- Moves the front idler of a rubber track to tension it, and holds it there.
- Datum: the front face of a fixed steel plate, 6 thick with a 16.4 mm hole.
- In front of it, a sliding tube carries a welded-in M16 nut, 20 long. Its faces are at 86 and 106 as set, and it must be able to go 25 further forward and 40 back. The tube round the plate's front face is 41 square inside.
- Behind the plate there is room for an M12 washer (2.5), a thin nut (6) and a full nut (10.8).
- The track pushes the slide back toward the plate with up to 3.2 kN.
- Adjusted from the rear with spanners, and must not work loose.
- Mud and wet. 400 a year.

The push goes from nut to plate, so the screw needs a thrust face in front of the plate and a way to be turned from behind it. I turn it in one piece from C45.

The M16 end reaches 132 mm ahead of the plate. With the nut 25 mm forward, its far face is at 131, so it is still filled. At 3.2 kN the thread's 157 mm² stress area sees only 20 MPa. A collar 28 mm across and 6 mm thick, its edges chamfered 0.5 mm, bears on the plate at 8.9 MPa.

A 16 mm journal runs in the plate's hole. It is 5.6 mm long, 0.4 less than the plate, so that the washer meets the plate and not the journal. The M12 tail ends at 28 mm. Jammed together, the two nuts turn the screw; drawn up, they clamp collar and plate and lock the setting. A relief groove ends the tail's thread. The far end is centre-drilled to support the long thread in turning, and the screw is zinc-plated.

The model, in build123d:

```python
"""Tension screw. M16 toward the slide, a thrust collar, a journal in the end plate and an M12 tail.
Its two nuts, backed off and jammed, turn it; drawn up, they clamp the collar to the plate"""

from math import cos, radians
from build123d import *

LEAD = 0.5
CENTRE_HOLE = 4
TENSION_END_T = 6


def corner_at(sketch, point):
    return sketch.vertices().sort_by_distance(tuple(Vector(point)))[0]


def half_section(*corners):
    """Half section of a turned piece: (r, z), or (r, z, chamfer)."""
    with BuildSketch(Plane.XZ) as section:
        Polygon(*[c[:2] for c in corners], align=None)
        for c in corners:
            if len(c) > 2:
                chamfer(corner_at(section, c[:2]), c[2])
    return section.sketch


SCREW_L = 132
SCREW_COLLAR = 6
SCREW_COLLAR_D = 28
SCREW_JOURNAL = TENSION_END_T - 0.4
SCREW_TAIL = 28
RELIEF_D = 9.4
RELIEF_W = 2.8

journal, collar = SCREW_JOURNAL, SCREW_COLLAR_D / 2
with BuildPart() as screw:
    revolve(half_section((0, CENTRE_HOLE * cos(radians(30)) - SCREW_L), (CENTRE_HOLE / 2, -SCREW_L), (8, -SCREW_L, 1.5), (8, -SCREW_COLLAR), (collar, -SCREW_COLLAR, LEAD), (collar, 0, LEAD), (8, 0), (8, journal, 0.3),
                         (RELIEF_D / 2, journal), (RELIEF_D / 2, journal + RELIEF_W), (6, journal + RELIEF_W), (6, SCREW_TAIL, 1.2), (0, SCREW_TAIL)), Axis.Z)

result = screw.part
```
